- Needed: 300 a year, to seal the lid of a motor's terminal box against dust and water jets (IP65).
- Datum: middle of the rim's front edge, x to the rear, in the plane of the rim.
- Rim: 186 long × 160 wide with 20 mm corners, plus a lug at each screw. The opening runs from x = 9 to 180, 150 wide, with 15 mm corners.
- Three M6 screws, at (7, ±85) and (190, 0), pull the lid down on metal lands of 9.5 mm diameter. The lands hold lid and rim 1.25 mm apart.
- The lid is a 5 mm aluminium casting and must not bow between screws that stand 170 to 202 mm apart.
- The motor beneath may pass 100 °C.

With only three screws, up to 202 mm apart, the gasket has to be soft. Solid rubber would push the lid open between them. Closed-cell silicone foam seals at a low force and stands the heat.

The lands fix the gap at 1.25 mm. A 2 mm sheet is then squeezed by 0.75 mm, or 37.5%, however hard the screws are turned.

The outline follows the rim and its lugs, so the gasket can be laid on by eye. It is 5 mm wide along the sides, 6 mm at the rear and 9 mm in front. The screw holes are 10 mm, which clears the lands by 0.25 mm all round. At least 5 mm of foam stays between each hole and the opening, so water that follows a screw is still outside the seal. A flat shape like this is laser cut without any tool.

The part in CadQuery (millimetres):

```python
"""Lid gasket."""

import cadquery as cq

GASKET_T = 2
LAND_D = 9.5
LAND_PLAY = 0.5
RIM_L = 186
RIM_W = 160
RIM_R = 20
BOX_WALL = 5
FRONT_WALL = 9
LUG_R = 7
LID_SCREWS = ((7, 85), (7, -85), (190, 0))


def rounded(x0, x1, width, radius):
    return (
        cq.Workplane("XY")
        .center((x0 + x1) / 2, 0)
        .rect(x1 - x0, width)
        .extrude(GASKET_T)
        .edges("|Z")
        .fillet(radius)
    )


def lugs():
    """The three screw lugs on the box's rim."""
    (u, v), _, (rear, _) = LID_SCREWS
    r, side = LUG_R, RIM_W / 2
    front = (
        cq.Workplane("XY")
        .polyline([
            (u - r, side - RIM_R),
            (u - r, v + r),
            (u + r - 2, v + r),
            (u + 3 * r, side - 1),
            (u + 3 * r, side - RIM_R),
        ])
        .close()
        .extrude(GASKET_T)
        .edges("|Z and >Y")
        .fillet(r - 0.5)
    )
    back = (
        cq.Workplane("XY")
        .polyline([(RIM_L - 6, -6 * r), (rear + r + 1, 0), (RIM_L - 6, 6 * r)])
        .close()
        .extrude(GASKET_T)
        .edges("|Z and >X")
        .fillet(2 * r)
    )
    return [front, front.mirror("XZ"), back]


rim = rounded(0, RIM_L, RIM_W, RIM_R)
for lug in lugs():
    rim = rim.union(lug)

mouth = rounded(FRONT_WALL, RIM_L - BOX_WALL - 1, RIM_W - 2 * BOX_WALL, RIM_R - BOX_WALL)
lands = (
    cq.Workplane("XY")
    .pushPoints(LID_SCREWS)
    .circle((LAND_D + LAND_PLAY) / 2)
    .extrude(GASKET_T)
)

result = rim.cut(mouth).cut(lands)
```
